Battery boxes stack three high. This part is the floor of a front socket, in which a foot of the next box stands. Two per box, left and right; 6,000 a year.

Datum, in mm: x outward from the box's middle, y back from its front, z up from its underside.

- Foot: 28 across, stands on z 240 at x 197, y 65.5.
- Socket wall: a ring 34 outside, standing on the same face. Ring and floor must make a closed cup, so that no dropped screw reaches the cells.
- Side wall: inner face at x 218.5.
- Post: 8 thick, front face at y 87, from x 186 to 218.5, top at z 196. It takes weight down to the foot below.
- Load: two boxes, 2,400 N. On an uneven stack two diagonal feet may carry it all, 1,200 N each.
- Keep clear: cells lowered behind y 83 and inward of x 186; a clamping plate up to z 190.

A foot's load of 1,200 N stands 21.5 mm from the side wall, a moment of 26 N m. I fold a bracket from 3 mm S235: a top 43 mm wide between two cheeks that are 46 mm deep at the wall. The cheeks alone have 2 x 3 x 46² / 6 = 2,116 mm³ there, so they see 12 MPa. They taper toward the free end, where the moment fades.

The rear cheek lies against the post's front and overlaps its top by 2 mm, enough for a weld that leads weight into the post. The cheeks end at z 194, 4 mm above the clamping plate.

The seat proper stops at x 186.5, outside the cells' path. The ring reaches further in, so a round tongue carries the floor on to 40 mm from the wall. It stands 1.5 mm outside the ring, room for a weld all round, and ends some 2 mm ahead of the cells. The part is symmetrical and fits both sides.

The part in FreeCAD (millimetres):

```python
"""Socket seat. Carries a foot of the box above, and hands its weight to the rail post. It stands out from the wall along +x, its top on z = 0."""

import FreeCAD as App
import Part
from FreeCAD import Vector

THIN = 1.5
SOFT_BEND = 1
WIDTH = 440
WALL_X = WIDTH / 2 - THIN  # inner face of a side wall
RIM = 23
RIM_X = WIDTH / 2 - RIM
SOCKET_D = 31
RING_D = SOCKET_D + 2 * THIN
SEAT_W, SEAT_L, SEAT_H, SEAT_NOSE, SEAT_T = 43, 32, 46, 16, 3


def rounded_block(width, top, radius):
    """Block as long as the seat, from its foot up to z = top, with its two long top edges rounded."""
    block = Part.makeBox(SEAT_L, width, SEAT_H + top, Vector(0, -width / 2, -SEAT_H))
    edges = [e for e in block.Edges if abs(e.CenterOfMass.z - top) < 0.01 and abs(e.CenterOfMass.y) > 0.01]
    return block.makeFillet(radius, edges)


outside = rounded_block(SEAT_W, 0, (SOFT_BEND + 1) * SEAT_T)
inside = rounded_block(SEAT_W - 2 * SEAT_T, -SEAT_T, SOFT_BEND * SEAT_T)
seat = outside.cut(inside)

corners = [(SEAT_NOSE, -SEAT_H), (SEAT_L, -SEAT_H), (SEAT_L, -SEAT_NOSE), (SEAT_NOSE, -SEAT_H)]
wedge = Part.Face(Part.makePolygon([Vector(x, -SEAT_W, z) for x, z in corners]))
seat = seat.cut(wedge.extrude(Vector(0, 2 * SEAT_W, 0)))

# a round tongue completes the socket's floor
tongue_x = WALL_X - RIM_X
tongue_w = SEAT_W - 4 * SEAT_T
tongue = Part.makeCylinder(RING_D / 2 + THIN, SEAT_T, Vector(tongue_x, 0, -SEAT_T))
tongue = tongue.common(Part.makeBox(SEAT_W, tongue_w, SEAT_T, Vector(tongue_x - SEAT_W / 2, -tongue_w / 2, -SEAT_T)))

result = seat.fuse(tongue).removeSplitter()
Part.show(result)
```
